This part lies between a walking exoskeleton's cuff plate and the front of the wearer's thigh, just above the knee. Angles are from the front of the thigh, heights from the plate's middle.

- The thigh is taken as 116 mm across.
- The plate's hollow face has a radius of 63 mm. It is 54 mm wide, measured straight across, and 82 high.
- Four 5 mm rivets pass through to a cloth liner, at 24 mm up and down and 15 degrees to each side.
- A 25 mm strap is stitched on from 36 to 54 degrees toward the inner side. A lace tab is stitched on from 43 to 66 degrees toward the outer. Both are stitched through to the liner, which takes their pull.
- The push on the thigh is 43 N at most, thousands of times a day, over trousers or bare skin.
- A 6 mm corded binding is sewn round the edge.
- 2,000 a year.

At 43 N the pressure under the plate is about 43 / (54 x 82) = 10 kPa, so a plain foam layer will do, and a moulded cushion would add a tool. The blank is die-cut from 5 mm foam with cloth on both faces, and shaped hot to the thigh. Its 5 mm fills the space from the thigh's 58 mm radius to the plate's 63. The cloth holds the binding's stitches; those of strap and lace tab go on through to the liner.

The blank is 140 mm long, which reaches 66 degrees to each side and gives both strap and lace tab a place to be sewn. Its height of 88 mm carries it 3 mm past the plate's ends, so that no hard edge meets the leg. Corners of 24 mm let the corded binding run round without a crease. The four rivet holes are 5 mm.

The model, in FreeCAD:

```python
"""Front pad. y runs along the thigh, from the plate's middle. The thigh's axis lies at x = 0, z = -60.5, and its front is 73.9 degrees round that axis from +z toward +x."""

import math
import FreeCAD as App
import Part
from FreeCAD import Vector

RIVET = (5, 10, 0.8)  # post, cap, height of a cap
THIGH_R = 58
PAD = 5
FRONT_PAD = (140, 88, 24)
CUFF_RIVETS = [(x, angle) for x in (-24, 24) for angle in (-15, 15)]  # down the thigh and round it

PAD_R = THIGH_R + PAD / 2
COURSE_LENGTH = FRONT_PAD[0] + 2 * 8  # a little longer than the piece


def along(x, y, z=0):
    """The point that lies at (x, y, z) on the flat blank, once that is rolled round the thigh."""
    angle = x / PAD_R
    return Vector((PAD_R + z) * math.sin(angle), y, (PAD_R + z) * math.cos(angle) - PAD_R)


def pad_blank(length, height, corner):
    """The edges of the flat blank, a rectangle with round corners."""
    arcs = []
    for start, a, b in ((0, 1, 1), (90, -1, 1), (180, -1, -1), (270, 1, -1)):
        centre = Vector(length / 2 + 8 + a * (length / 2 - corner), b * (height / 2 - corner), 0)
        turns = [math.radians(start + turn) for turn in (0, 45, 90)]
        arcs.append([centre + Vector(corner * math.cos(t), corner * math.sin(t), 0) for t in turns])
    edges = []
    for here, after in zip(arcs, arcs[1:] + arcs[:1]):
        edges.append(Part.Arc(*here).toShape())
        edges.append(Part.LineSegment(here[2], after[0]).toShape())
    return edges


def rolled(edges, height, thick):
    """A flat blank, rolled round the thigh."""
    half = height / 2 + 5
    corners = [(-half, -thick / 2), (half, -thick / 2), (half, thick / 2), (-half, thick / 2)]
    points = [Vector(0, y, z) for y, z in corners]
    section = Part.Face(Part.makePolygon(points + points[:1]))
    sheet = section.revolve(Vector(0, 0, -PAD_R), Vector(0, 1, 0), math.degrees(COURSE_LENGTH / PAD_R))

    rim = []
    for edge in edges:
        row = edge.discretize(Number=9 + round(edge.Length / 8))
        curves = []
        for z in (-thick / 2 - 0.5, thick / 2 + 0.5):
            curve = Part.BSplineCurve()
            curve.interpolate([along(p.x, p.y, z) for p in row])
            curves.append(curve.toShape())
        rim.append(Part.makeRuledSurface(*curves))

    # the rim parts the sheet into the pad and a narrow frame round it
    pieces, _ = sheet.generalFuse(rim)
    return max(pieces.Solids, key=lambda s: s.Volume)


def rivet_spots(front, radius):
    """The cuff's rivets on a blank that passes the thigh's front at x = front."""
    return [(front + radius * math.radians(angle), x) for x, angle in CUFF_RIVETS]


PAD_RIVETS = rivet_spots(COURSE_LENGTH / 2, PAD_R)


def make_front_pad():
    sheet = rolled(pad_blank(*FRONT_PAD), FRONT_PAD[1], PAD)
    holes = []
    for x, y in PAD_RIVETS:
        base = along(x, y, -PAD / 2 - 1)
        holes.append(Part.makeCylinder(RIVET[0] / 2, PAD + 2, base, along(x, y, PAD / 2 + 1) - base))
    return sheet.cut(holes)


result = make_front_pad()
Part.show(result)
```
